- Carries the electronics inside a round housing of 231.8 mm bore. One pattern serves two different racks; six a year.
- Datum: the end cap's inner face, x = 0, and the housing's axis.
- The cap has two M5 threads 45 mm either side of the middle, 64 mm below the axis. A support disc at x = 280 has the same two.
- On top, pitches along × across: power board 80 × 130 at x = 62; payload board 80 × 65 at x = 62, 32.5 off the middle; PC/104 computer at x = 162, 58 high; sensor or switch 44 × 60 at x = 243.
- Underneath: fuse board 60 × 116 at x = 162; converter 48 × 50 at x = 62, 36 off the middle; contactor, two M4 54 apart along x, at x = 62, 18 off to the other side.
- Load: 1.7 kg, doubled when the crane snatches. Dry air.

The tray needs a flat deck with gear on both faces and an upright face at each end for the screws. One sheet with its two ends bent down gives all three, without brackets. I use 5052, which bends well at 3.04 mm with a 4 mm inside radius.

The deck is 280 × 150 mm and lies 24 mm above the end screws, so 40 mm below the axis. That leaves the taller half of the bore for the computer and the plugs. The lips are 36 mm deep; their lower corners pass 107 mm from the axis, inside the 115.9 mm bore.

Held at both ends, the deck sees 33 N × 280/8 = 1.2 N·m, about 5 MPa.

All hole patterns are cut in every tray, so either rack can use it. The circuit boards' holes are tapped M3 in the sheet, because boards lie on both faces and nuts would be hard to reach. The other units get clearance holes.

The part in FreeCAD (millimetres):

```python
"""Tray. Its deck on z = 0, from x = 0 at the cap; both ends are bent down."""

import math

import FreeCAD as App
import Part
from FreeCAD import Vector

TRAY_L = 280
TRAY_W = 150
TRAY_T = 3.04
TRAY_BEND = 4
TRAY_LIP = 36
TRAY_FIX = (45, -24)
ON_TRAY = {"power board": (62, 0, 40, 65), "payload board": (62, 32.5, 40, 32.5), "fuse board": (162, 0, 30, 58), "converter": (62, 36, 24, 25), "contactor": (62, -18),
           "computer": (162, 0), "sensor": (243, 0, 22, 30)}  # middle, and half pitches of the screws
PC104, PC104_HOLES = (90.17, 95.89), ((5.08, 5.08), (85.09, 5.08), (8.89, 90.81), (82.55, 90.81))  # PC/104: outline, and holes from its corner
SWITCHGEAR_FIX = 27
CLEAR = {3: 3.4, 4: 4.5, 5: 5.5, 6: 6.6, 8: 9, 10: 11, 12: 13}
BOTH = (-1, 1)


def u_line(x0, x1, bottom, top, r, y):
    """The edges of a U that opens down, with corner radius r."""
    k = r * (1 - math.sqrt(0.5))
    a, b = Vector(x0, y, bottom), Vector(x0, y, top - r)
    c, d = Vector(x0 + r, y, top), Vector(x1 - r, y, top)
    e, f = Vector(x1, y, top - r), Vector(x1, y, bottom)
    return [
        Part.LineSegment(a, b).toShape(),
        Part.Arc(b, Vector(x0 + k, y, top - k), c).toShape(),
        Part.LineSegment(c, d).toShape(),
        Part.Arc(d, Vector(x1 - k, y, top - k), e).toShape(),
        Part.LineSegment(e, f).toShape(),
    ]


def u_section(width, height, t, r, y):
    """A sheet bent to a U, its outside bottom on z = 0, with inside radius r."""
    outside = u_line(0, width, -height, 0, r + t, y)
    inside = u_line(t, width - t, -height, -t, r, y)
    start, end = [Part.LineSegment(Vector(x, y, -height), Vector(x + t, y, -height)).toShape() for x in (0, width - t)]
    return Part.Face(Part.Wire(outside + [end] + inside[::-1] + [start]))


def bore(shape, places, d, depth, way=Vector(0, 0, -1)):
    """Plain holes, along way from each place."""
    return shape.cut([Part.makeCylinder(d / 2, depth, Vector(*p), way) for p in places])


def unit_holes(unit):
    """The screw holes of something on a tray, from its middle."""
    if unit == "computer":
        return [(x - PC104[0] / 2, y - PC104[1] / 2) for x, y in PC104_HOLES]
    if unit == "contactor":
        return [(i * SWITCHGEAR_FIX, 0) for i in BOTH]
    return [(i * ON_TRAY[unit][2], j * ON_TRAY[unit][3]) for i in BOTH for j in BOTH]


def tray_screws(unit):
    x, y = ON_TRAY[unit][:2]
    return [(x + i, y + j, 0) for i, j in unit_holes(unit)]


tray = u_section(TRAY_L, TRAY_LIP, TRAY_T, TRAY_BEND, -TRAY_W / 2).extrude(Vector(0, TRAY_W, 0))
tray = bore(tray, [(x, i * TRAY_FIX[0], TRAY_FIX[1]) for x in (TRAY_T, TRAY_L) for i in BOTH], CLEAR[5], TRAY_T, Vector(-1, 0, 0))
tray = bore(tray, [p for unit in ("converter", "computer", "sensor") for p in tray_screws(unit)], CLEAR[3], TRAY_T)
tray = bore(tray, tray_screws("contactor"), CLEAR[4], TRAY_T)
# a set, as the power board and the payload board share two screws
tray = bore(tray, {p for board in ("power board", "payload board", "fuse board") for p in tray_screws(board)}, 3, TRAY_T)

result = tray
Part.show(result)
```
